Inside a glass pressure sphere, a deck with batteries and electronics, about 7 kg, needs something to be screwed to. The glass cannot be drilled for it.

Heights are from the sphere's centre.
- Glass bore: radius 202 mm. At depth it shrinks by about 1.3 mm in radius, and nothing rigid may touch it.
- A bed of flexible adhesive, 4 to 5 mm thick on rubber spacers, joins ring and glass.
- Deck: Ø383, underside at −33 mm, held by eight M5 screws on a 182 mm radius that reach 11.5 mm below it.
- Under the deck hangs a rib box that reaches out to a radius of 170 mm. It is lowered through the ring.
- Snatches of 3 g; dry, −2 to 40 °C.
- It should add little weight, since the sphere is also the float.
- Yearly need: 30.

The ring hangs between two limits: the glass outside and the rib box that drops through it. A 348 mm bore leaves the box 4 mm all round. Outside, a cone of 14° follows the glass, from 189.8 mm radius at the bottom to 194.8 mm at the top. Over 20 mm of height the gap to the sphere varies only from 4.4 to 5.0 mm, so a plain cone serves and no spherical face is needed. When the glass closes in by 1.3 mm, the soft bed takes it up. The cone also faces down, so the deck's weight presses the ring into its bed.

It is milled from 20 mm PVC sheet, which is light, cheap and needs no coating. At 3 g the deck pulls or pushes with about 200 N, or 26 N a screw, so threads in the plastic are enough. They are M5, 15 mm deep, and blind, so no adhesive gets in from below.

CAD program (build123d, mm):

```python
"""Mounting ring. Z runs up from its underside, which lies 53 mm below the sphere's centre."""

from math import cos, radians, sin
from build123d import *

PITCH = {3: 0.5, 4: 0.7, 5: 0.8, 6: 1, 8: 1.25, 12: 1.75}  # ISO metric coarse
TAP_DRILL = {3: 2.5, 4: 3.3, 5: 4.2, 6: 5, 8: 6.8, 12: 10.2}
GLASS_BORE_R = 202
RING_BEDDING = 5
MOUNT_Z, MOUNT_T, MOUNT_CONE, MOUNT_BORE, MOUNT_SCREW_R, MOUNT_SCREWS, MOUNT_TAP = -53, 20, 14, 348, 182, 8, 15
DECK_Z = MOUNT_Z + MOUNT_T
MOUNT_SEAT = GLASS_BORE_R - RING_BEDDING  # of the ring's cone, from the centre
MOUNT_R = [(MOUNT_SEAT + z * sin(radians(MOUNT_CONE))) / cos(radians(MOUNT_CONE)) for z in (MOUNT_Z, DECK_Z)]
UP = (Align.CENTER, Align.CENTER, Align.MIN)
DOWN = (Align.CENTER, Align.CENTER, Align.MAX)


def polar(r, angle):
    return r * cos(radians(angle)), r * sin(radians(angle))


def circle_of(r, count, start=0):
    return [polar(r, start + k * 360 / count) for k in range(count)]


def core_depth(m, depth):
    return depth + 3 * PITCH[m]


def tapped(m, depth):
    """Blind tapped holes at the current locations."""
    Cylinder(m / 2, depth, align=DOWN, mode=Mode.SUBTRACT)
    Cylinder(TAP_DRILL[m] / 2, core_depth(m, depth), align=DOWN, mode=Mode.SUBTRACT)


MOUNT_HOLES = circle_of(MOUNT_SCREW_R, MOUNT_SCREWS, 180 / MOUNT_SCREWS)

with BuildPart() as ring:
    Cone(*MOUNT_R, MOUNT_T, align=UP)
    Hole(MOUNT_BORE / 2)
    with Locations(*[(*p, MOUNT_T) for p in MOUNT_HOLES]):
        tapped(5, MOUNT_TAP)

result = ring.part
```
